The rear of our servo motor needs a shield that carries the floating bearing and houses the resolver. Datum: the housing's end face, rearward positive.

- Housing: bore 173 mm, M6 threads at (±80, ±58.5), corners recessed beyond 64 mm.
- Bearing: 62 × 16 mm, from −16 to 0, then a 3 mm wave washer and a 0.5 mm shim. Its outer ring must slide but not creep round. Loads: 520 N across, 250 N along.
- Resolver: 52 mm body, 56 mm rim seated at 24 mm. M3 clamp screws at 31.5 mm radius (30°, 150°, 270°).
- Circuit board: 76 mm, on M3 pillars at 33 mm radius (90°, 210°, 330°); its plugs reach 64 mm.
- Cover: at 72 mm, spigot for a 95 mm bore, M3 screws at (±32.9, ±45.3).
- Feedback socket: 25 mm square, centred at 33 mm, seated 63 mm from the axis, leaning 25° from the top, to the right as seen from behind. Hole 18 mm, M2.5 screws on a 19.8 mm square.

Hosed down; 3,000 a year.

One casting does both jobs, so bearing seat and resolver seat are turned in the same piece. A356 in a gravity die gives the cup, ribs and pad; the seats are then turned and the socket's pad is milled.

A shallow cone rises from the rim to a cup of 103 mm at its mouth, drafted 3° outside. The cup is 93 mm inside, which clears the 76 mm board and leaves room for its leads. Eight ears follow the housing's recessed outline; four of them take the screws, on spot faces that leave 5 mm of rim.

The bearing hub is 76 mm across at its root and tapers, which leaves 6 to 7 mm of wall round the plain seat. A groove in that seat takes an O-ring, which grips the outer ring against creep yet lets it slide. The floor lies 3.5 mm behind the bearing, for washer and shim. Four ribs down the cup carry the cover's threads. The cup's mouth has a 1 × 2.5 mm lead-in for the cover's O-ring.

CAD program (CadQuery, mm):

```python
"""Rear shield. z = 0 lies on the housing's end face and y is up; z points forward, into the housing, so the brief's rearward distances are negative here."""

import math
import cadquery as cq

FRAME = 192
FACE_HALF, RECESS_R = 64, 10  # half width of a face between the corner recesses; root of a recess
TIE_OUT, TIE_SIDE = 80, 58.5  # the shields' screws
PITCH = {2.5: 0.45, 3: 0.5, 4: 0.7, 5: 0.8, 6: 1, 8: 1.25, 12: 1.75}  # ISO coarse threads
CLEAR = {2.5: 2.9, 3: 3.4, 4: 4.5, 5: 5.5, 6: 6.6}
LEAD_IN = 0.5
RING_LEAD, RING_RAMP = 1, 2.5  # radial and axial: the lead-in of a bore that an O-ring enters
STOCK, DRAFT = 1.5, 2  # gravity die castings: machining stock, draft in degrees
REAR_BORE = 173  # the housing's bore, which the spigot enters
REAR_BEARING = (30, 62, 16)  # 6206, floating; its rear face is level with the housing's end
WAVE_H = 3
CREEP_GROOVE_Z = 8
SHIM_T = 0.5  # it keeps the wave washer off the aluminium
RESOLVER_D = 52
CORD_DEPTH = 1.6
CORD_GROOVE = 2.8
SPIGOT_L, SPIGOT_IN, SPIGOT_GROOVE, SPIGOT_PLAY = 9, 160, 3, 0.1
RIB_T = 6
RIBS = 8
SHIELD_D, SHIELD_T, SPOT_D, SPOT = 191, 5, 12, 0.5
EAR_R = FACE_HALF - TIE_SIDE
DOME_H, SHIELD_WALL = 15, 6
BOSS_D, BOSS_AT, BOSS_ANGLE, BOSS_H = 38, 72, 18, 13
CUP_L, CUP_D, CUP_DRAFT = 72, 103, 3
CUP_BORE, CUP_SEAT, CUP_INSIDE = 95, 9, 93
LUG_AT, LUG_ANGLE, LUG_R = 56, 54, 4
REAR_HUB_D, RESOLVER_HUB_D, RESOLVER_SEAT, CLEAT_BOSS_D = 76, 61, 24, 9
CLEAT_AT = 31.5
CLEAT_ANGLES, PILLAR_ANGLES = (30, 150, 270), (90, 210, 330)
PILLAR_AT = 33
PAD_LEAN, PAD_H, PAD_W, PAD_L, PAD_FACED, PAD_STOCK = 25, 63, 30, 47, 17, 1.2
SOCKET_Z = -33
SOCKET_SCREWS = 19.8
SOCKET_HOLE = 18


def tan(angle):
    return math.tan(math.radians(angle))


def polar(radius, angle):
    return radius * math.cos(math.radians(angle)), radius * math.sin(math.radians(angle))


def corners(x, y):
    return [(x, y), (-x, y), (-x, -y), (x, -y)]


REAR_TIES = corners(TIE_OUT, TIE_SIDE)
LUGS = corners(*polar(LUG_AT, LUG_ANGLE))
CLEATS = [polar(CLEAT_AT, a) for a in CLEAT_ANGLES]
PILLARS = [polar(PILLAR_AT, a) for a in PILLAR_ANGLES]
PAD_WAY = (*polar(1, 90 + PAD_LEAN), 0)
PAD = cq.Plane(cq.Vector(PAD_WAY) * PAD_H + cq.Vector(0, 0, SOCKET_Z), xDir=(0, 0, 1), normal=PAD_WAY)
SOCKET_HOLES = corners(SOCKET_SCREWS / 2, SOCKET_SCREWS / 2)


def rounded(sketch, points, radius):
    """The sketch with fillets at the corners that lie at the points."""
    for point in points:
        sketch = sketch.reset().vertices(cq.selectors.NearestToPointSelector((*point, 0))).fillet(radius)
    return sketch.reset()


def rounded_rect(width, height, radius, at):
    return cq.Sketch().rect(width, height).vertices().fillet(radius).reset().moved(cq.Location(at))


def revolved(points, rounds=None):
    """A ring from its half section in (radius, z); rounds gives the fillets, by corner."""
    half = cq.Sketch().polygon([*points, points[0]])
    for corner, radius in (rounds or {}).items():
        half = rounded(half, [points[corner]], radius)
    return cq.Workplane("XZ").placeSketch(half).revolve(360, (0, 0, 0), (0, 1, 0))


def tapped(size, thread, drill=None):
    """A tapped hole below z = 0, with its core hole and the drill's point if it is blind."""
    major, core = size / 2, (size - PITCH[size]) / 2
    below = [(core, -thread), (core, -drill), (0, -drill - core / tan(70))] if drill else [(0, -thread)]
    return revolved([(0, 0), (major, 0), (major, -thread), *below])


def spigot(d, face, way, length=SPIGOT_L, land=SPIGOT_GROOVE):
    """A spigot for a bore of d, from its lead-in to its root at z = face, with the O-ring's groove."""
    r, floor = (d - SPIGOT_PLAY) / 2, d / 2 - CORD_DEPTH
    steps = [(r - LEAD_IN, length), (r, length - 2 * LEAD_IN), (r, land + CORD_GROOVE), (floor, land + CORD_GROOVE), (floor, land), (r, land), (r, 0)]
    return [(radius, face + way * along) for radius, along in steps]


def plate(z, inset=0):
    """A disc with eight ears that follow the housing's recesses."""
    disc, end, side = SHIELD_D / 2 - inset, TIE_OUT + EAR_R - inset, FACE_HALF - inset
    meet = math.sqrt(disc**2 - end**2)  # where the disc leaves the ears' ends
    outline = (
        cq.Workplane()
        .moveTo(end, -meet)
        .threePointArc((disc, 0), (end, meet))
        .lineTo(end, side)
        .lineTo(side, side)
        .lineTo(side, end)
        .lineTo(meet, end)
        .threePointArc((0, disc), (-meet, end))
        .lineTo(-side, end)
        .lineTo(-side, side)
        .lineTo(-end, side)
        .lineTo(-end, meet)
        .threePointArc((-disc, 0), (-end, -meet))
        .lineTo(-end, -side)
        .lineTo(-side, -side)
        .lineTo(-side, -end)
        .lineTo(-meet, -end)
        .threePointArc((0, -disc), (meet, -end))
        .lineTo(side, -end)
        .lineTo(side, -side)
        .lineTo(end, -side)
        .close()
        .val()
    )
    sketch = cq.Sketch().face(outline)
    sketch = rounded(sketch, corners(end, side) + corners(side, end), EAR_R - inset)
    sketch = rounded(sketch, corners(side, side), RECESS_R - 1 + inset)
    sketch = rounded(sketch, corners(end, meet) + corners(meet, end), 12 + inset)
    return sketch.moved(cq.Location((0, 0, z)))


def rear_shield_casting():
    rim, cup_end, lip, lean = -SHIELD_T - SPOT, -CUP_L - STOCK, SPIGOT_L + STOCK, tan(DRAFT)
    cup, root = CUP_D / 2, CUP_D / 2 + (CUP_L - DOME_H) * tan(CUP_DRAFT)
    ring, inside, hub, room = REAR_BORE / 2 + STOCK, SPIGOT_IN / 2, REAR_HUB_D / 2, CUP_INSIDE / 2
    hub_end, seat_end, web = REAR_BEARING[2] + STOCK, -RESOLVER_SEAT - STOCK, SHIELD_WALL - DOME_H
    throat, collar, (x, y) = RESOLVER_D / 2 - STOCK, RESOLVER_HUB_D / 2, LUGS[0]

    # between the hub and the spigot
    section = [(inside, lip), (inside - lip * lean, -2), (root, web), (hub, web), (hub - (hub_end - web) * lean, hub_end), (inside, hub_end)]
    ribs = (
        cq.Workplane(origin=(0, 0, web - 0.5))
        .polarArray((hub + inside) / 2, 180 / RIBS, 360, RIBS)
        .rect(inside - hub + 5, RIB_T)
        .extrude(SPIGOT_L / 2 - web, taper=DRAFT)
    )
    rib_top = SPIGOT_L / 2 - 0.5
    hollow = (
        revolved(section, {1: 3, 2: 20, 3: 3})
        .cut(ribs)
        .edges()
        # where the ribs meet the walls and the floor; the long edges of their tops stay sharp
        .filter(lambda e: abs(e.Center().y) > 0.01 and (e.geomType() == "CIRCLE") == (abs(e.Center().z - rib_top) < 0.01))
        .fillet(2)
    )

    shield = cq.Workplane().placeSketch(plate(rim, (STOCK - rim) * lean), plate(STOCK)).loft()
    outside = [(0, lip), (ring, lip), (ring + 0.5, STOCK), (ring + 3, STOCK), (ring + 3, rim), (SHIELD_D / 2 - 2, rim), (root, -DOME_H), (cup, cup_end), (0, cup_end)]
    shield = shield.union(revolved(outside, {2: 2, 6: 2.5}))

    # ribs for the cover's screws
    lugs = cq.Workplane().placeSketch(
        rounded_rect(2 * (x + LUG_R), 2 * (y + LUG_R), LUG_R, (0, 0, cup_end)),
        rounded_rect(2 * (x + LUG_R + 2), 2 * (y + LUG_R + 2), LUG_R + 2, (0, 0, rim)),
    ).loft()
    shield = shield.union(lugs)

    # the socket's pad
    pad = cq.Workplane().placeSketch(*[
        rounded_rect(PAD_W + 2 * grown, PAD_H + PAD_STOCK + grown, 1.5, (0, (PAD_H + PAD_STOCK + grown) / 2, z))
        for z, grown in ((-PAD_L, 0), (rim, 0.8))
    ]).loft()
    shield = shield.union(pad.rotate((0, 0, 0), (0, 0, 1), PAD_LEAN))

    boss = revolved([(0, 0), (BOSS_D / 2, 0), (BOSS_D / 2 + 1.5, BOSS_H + rim + 1), (0, BOSS_H + rim + 1)], {1: 1})
    for angle in (BOSS_ANGLE, BOSS_ANGLE + 180):
        shield = shield.union(boss.translate((*polar(BOSS_AT, angle), -BOSS_H)))
    shield = shield.union(revolved([(0, lip), (hub + 4, lip), (hub + 4, hub_end), (0, hub_end)]))
    shield = shield.cut(hollow)

    cup_room = [(0, cup_end), (room, cup_end), (room - 1.5, -DOME_H), (collar + 0.5, -DOME_H), (collar, seat_end), (0, seat_end)]
    shield = shield.cut(revolved(cup_room, {2: 3, 3: 3}))
    for cx, cy in CLEATS + PILLARS:
        shield = shield.union(cq.Solid.makeCone(CLEAT_BOSS_D / 2, CLEAT_BOSS_D / 2 + 0.5, 1 - DOME_H - seat_end, cq.Vector(cx, cy, seat_end)))
    core = [(0, 0), (throat - 1, 0), (throat, seat_end), (0, seat_end)]  # only the resolver's seat is cored: the riser stands on the solid hub
    return shield.cut(revolved(core, {1: 3}))


def rear_shield_bore():
    """From the hub's end to the resolver's face: bearing seat and resolver seat."""
    seat, end, floor, resolver = REAR_BEARING[1] / 2, REAR_BEARING[2], -WAVE_H - SHIM_T, RESOLVER_D / 2
    return [(seat + LEAD_IN, end), (seat, end - LEAD_IN), (seat, floor), (resolver, floor), (resolver, LEAD_IN - RESOLVER_SEAT), (resolver + LEAD_IN, -RESOLVER_SEAT)]


def cup_seat():
    return [(CUP_BORE / 2 + RING_LEAD, -CUP_L), (CUP_BORE / 2, RING_RAMP - CUP_L), (CUP_BORE / 2, CUP_SEAT - CUP_L), (CUP_INSIDE / 2 - 1, CUP_SEAT - CUP_L + 2)]


inside, free = SPIGOT_IN / 2 - 2, REAR_HUB_D / 2 + 2
turned = [*rear_shield_bore(), (free, -RESOLVER_SEAT), *cup_seat()[::-1], (FRAME, -CUP_L), (FRAME, 0), *spigot(REAR_BORE, 0, 1)[::-1], (inside, SPIGOT_L), (inside, REAR_BEARING[2])]
shield = rear_shield_casting().intersect(revolved(turned))
shield = shield.cut(
    cq.Workplane(origin=(0, 0, CREEP_GROOVE_Z))
    .circle(REAR_BEARING[1] / 2 + CORD_DEPTH)
    .extrude(CORD_GROOVE / 2, both=True)
)
shield = (
    shield.copyWorkplane(cq.Workplane(cq.Plane((0, 0, -SHIELD_T - 2), (1, 0, 0), (0, 0, -1))))
    .pushPoints(REAR_TIES)
    .cboreHole(CLEAR[6], SPOT_D, 2, SHIELD_T + 2)
)

screw = tapped(3, 10, 12).rotate((0, 0, 0), (1, 0, 0), 180)
for x, y, z in [(x, y, -CUP_L) for x, y in LUGS] + [(x, y, -RESOLVER_SEAT) for x, y in CLEATS + PILLARS]:
    shield = shield.cut(screw.translate((x, y, z)))

shield = shield.cut(
    cq.Workplane(PAD)
    .center(-SOCKET_Z - PAD_FACED - PAD_L, 0)
    .box(PAD_L, PAD_W + 4, 3, centered=(False, True, False))
)
shield = shield.cut(cq.Workplane(PAD).circle(SOCKET_HOLE / 2).extrude(-(PAD_H - free - 1)))
socket_screw = tapped(2.5, 7, 9).val()
for x, y in SOCKET_HOLES:
    shield = shield.cut(cq.Workplane(obj=socket_screw.moved(PAD.location * cq.Location((x, y, 0)))))

result = shield
```
